A robot's head shell needs a connection to the metal cradle that nods it, and the open mouth in the face needs a dark inside. One part is to do both.

Datum: the neck's axis and the floor. The cradle's front face is upright, 45 mm ahead of the axis. It has four 4.5 mm holes, 34 mm each side of centre, at heights of 1,378 and 1,400 mm. M4 screws come through from behind.

The face is curved ABS, 2.5 mm thick, and its inside is about 68 mm ahead of the cradle at the mouth. The mouth has a straight upper edge at 1,379 mm, and an arc below it that dips 7 mm. The two would meet 32 mm apart, but the corners are rounded to 1.6 mm, which leaves an opening 27 mm wide. The eyes' lamp boards begin at 1,412 mm.

If someone holds the head, the nod motor's full 3.5 N m passes through this joint. The head may come off for repair many times. 150 a year.

The load sets the back of the part and the mouth sets its front.

Four posts, 10 × 10 mm, run from the cradle to a pad behind the face. With screw rows 22 mm apart, 3.5 N m gives 3.5 / 0.022 / 2 = 80 N on each screw. The posts have 5 mm holes, 9 mm deep, for heat-set M4 inserts, because plain threads in plastic would wear with repeated removal.

The pad is 82 × 42 mm and about 4.4 mm thick. It follows the face's inside with a 0.15 mm glue line, so the load spreads into the thin shell.

In the middle, a thin lip lines the mouth's cut edge and ends 0.8 mm under the face's surface. Behind it a closed pocket, some 15 mm deep, makes the mouth look dark.

Curved pad, posts and pocket come out in one piece when sintered in PA12. It is smoothed and painted black.

The part in CadQuery (millimetres):

```python
"""Face mount. Bonded behind the mouth, whose opening its lip lines; its posts carry the head on the cradle"""

import math
import cadquery as cq


def sin(degrees):
    return math.sin(math.radians(degrees))


def cos(degrees):
    return math.cos(math.radians(degrees))


def paired(*points):
    """Each place on the left, and its twin on the right."""
    return [(side * x, y) for x, y in points for side in SIDES]


SIDES = (1, -1)
BOND = 0.15
HEAD_WALL = 2.5
HEAD_HALF, HEAD_Y, HEAD_Z = 129, -6, 1425
HEAD_PROFILE = (  # radius from the head's middle at every 30 degrees, from the face over the crown; how much it is drawn in toward the ears
    (115, -0.03), (113, 0.01), (118, 0.09), (123, 0.11), (113, 0.08), (110, 0.03),
    (115, -0.06), (124, -0.1), (119, -0.06), (114, -0.04), (120, -0.05), (121, -0.06))
EAR_X = 123
EAR_Y = -10
EAR_Z = 1441
MOUTH_Z, MOUTH_W, MOUTH_H, MOUTH_R, MOUTH_PAD_Y = 1379, 32, 7, 1.6, -100
BRACKET_T = 3
CRADLE_Y = -42
CRADLE_SCREWS = paired((34, 1378), (34, 1400))


def curvatures(rows):
    """Second derivatives of the natural cubic spline through rows, whose first column is the station."""
    out = [[0.0] * len(rows[0]) for _ in rows]
    for _ in range(30):
        for k in range(1, len(rows) - 1):
            a, b = rows[k][0] - rows[k - 1][0], rows[k + 1][0] - rows[k][0]
            out[k] = [(6 * ((q - m) / b - (m - p) / a) - a * u - b * v) / (2 * (a + b)) for p, m, q, u, v in zip(*rows[k - 1:k + 2], out[k - 1], out[k + 1])]
    return out


def between(rows, bends, station):
    """The row at any station."""
    k = min(max(sum(row[0] <= station for row in rows) - 1, 0), len(rows) - 2)
    step = rows[k + 1][0] - rows[k][0]
    b = (station - rows[k][0]) / step
    a = 1 - b
    return [a * p + b * q + ((a ** 3 - a) * u + (b ** 3 - b) * v) * step ** 2 / 6 for p, q, u, v in zip(*rows[k:k + 2], *bends[k:k + 2])][1:]


def numbered(rows, step=1, first=0):
    return tuple((first + k * step, *row) for k, row in enumerate(rows))


HEAD_ROWS = numbered(HEAD_PROFILE * 3, 30, -360)
HEAD_BENDS = curvatures(HEAD_ROWS)
EAR_LATITUDE = math.degrees(math.asin(EAR_X / HEAD_HALF))


def head_shape(angle, latitude):
    """Rings from ear to ear."""
    radius, pinch = between(HEAD_ROWS, HEAD_BENDS, angle % 360)
    radius *= cos(latitude) * (1 - pinch * sin(2 * latitude) ** 2)
    share = (HEAD_HALF * sin(latitude) / EAR_X) ** 2
    return cq.Vector(HEAD_HALF * sin(latitude), HEAD_Y + (EAR_Y - HEAD_Y) * share - radius * cos(angle), HEAD_Z + (EAR_Z - HEAD_Z) * share + radius * sin(angle))


def outward(shape, angle, station):
    normal = (shape(angle + 0.05, station) - shape(angle - 0.05, station)).cross(shape(angle, station + 0.005) - shape(angle, station - 0.005)).normalized()
    return normal if normal.dot(shape(angle, station) - shape(angle + 180, station)) > 0 else normal * -1


def beneath(shape, angle, station, depth):
    return shape(angle, station) - outward(shape, angle, station) * depth if depth else shape(angle, station)


def solve(error, guess):
    """Where error comes to nothing, near guess."""
    for _ in range(12):
        miss = error(guess)
        if abs(miss) < 1e-9:
            break
        guess -= miss * 0.001 / (error(guess + 0.001) - miss)
    return guess


def skin(shape, start, end, depth=0, rings=12, points=12, seam=0, sunk=(0, 0), span=180):
    """The solid lofted at a depth under a shape, between two stations. Its flat ends are sunk by so much."""
    def station(angle, at, inward):
        origin = shape(0, at)
        axis = (shape(120, at) - origin).cross(shape(240, at) - origin).normalized()
        axis = axis * math.copysign(1, axis.dot(shape(180, at + 0.01) - shape(180, at)))
        return solve(lambda s: (beneath(shape, angle, s, depth) - origin).dot(axis) - inward, at)

    known = {}
    step = span / points

    def ends(angle):
        if angle not in known:
            known[angle] = station(angle, start, sunk[0]), station(angle, end, -sunk[1])
        return known[angle]

    def ring(share):
        point = lambda angle: beneath(shape, angle % 360, ends(angle % 360)[0] * (1 - share) + ends(angle % 360)[1] * share, depth)
        heading = lambda angle: (point(angle + 0.5) - point(angle - 0.5)) * step
        return cq.Wire.assembleEdges([
            cq.Edge.makeSpline([point(first + k * step) for k in range(points + 1)], tangents=[heading(first), heading(first + span)], parameters=list(range(points + 1)), scale=False)
            for first in range(seam, seam + 360, span)])

    return cq.Solid.makeLoft([ring(k / rings) for k in range(rings + 1)])


def head_skin(depth=0):
    return cq.Workplane(obj=skin(head_shape, -EAR_LATITUDE, EAR_LATITUDE, depth, seam=75, sunk=(depth, depth)))


def front_view(y=0):
    """X across, Y up, Z toward the front."""
    return cq.Workplane("XZ", origin=(0, y, 0))


def prism(frame, width, height, radius, length, points):
    """Rounded rectangles, drawn out along the frame's Z."""
    return frame.pushPoints(points).rect(width, height).extrude(length).edges("|Y").fillet(radius)


def mouth_plug(inset):
    """The mouth's outline, drawn in by the inset and out toward the front."""
    return (
        cq.Workplane("XZ", origin=(0, MOUTH_PAD_Y, MOUTH_Z))
        .moveTo(-MOUTH_W / 2, 0)
        .threePointArc((0, -MOUTH_H), (MOUTH_W / 2, 0))
        .close()
        .offset2D(-inset)
        .extrude(30)
        .edges("|Y")
        .fillet(MOUTH_R - inset)  # the cutter rounds its corners
    )


back, middle = CRADLE_Y - BRACKET_T, [(0, MOUTH_Z - MOUTH_H / 2)]
plate = (
    head_skin(HEAD_WALL + BOND)
    .intersect(prism(front_view(-60), 82, 42, 6, 80, [(0, MOUTH_Z + 7)]))
    .cut(head_skin(HEAD_WALL + 4.5))
)
inside = head_skin(HEAD_WALL + 2)
posts = inside.intersect(prism(front_view(back), 10, 10, 3, 80, CRADLE_SCREWS))
pad = inside.intersect(prism(front_view(MOUTH_PAD_Y + 2), MOUTH_W + 9, MOUTH_H + 9, 3, 30, middle))
lip, hollow = (mouth_plug(inset) for inset in (BOND, 1.2))

mount = (
    plate
    .union(posts)
    .union(pad)
    .union(head_skin(0.8).intersect(lip))
    .cut(hollow)  # the dark of the mouth
    .cut(front_view(back).pushPoints(CRADLE_SCREWS).circle(5 / 2).extrude(9))  # for M4 heat-set inserts
)

result = mount
```
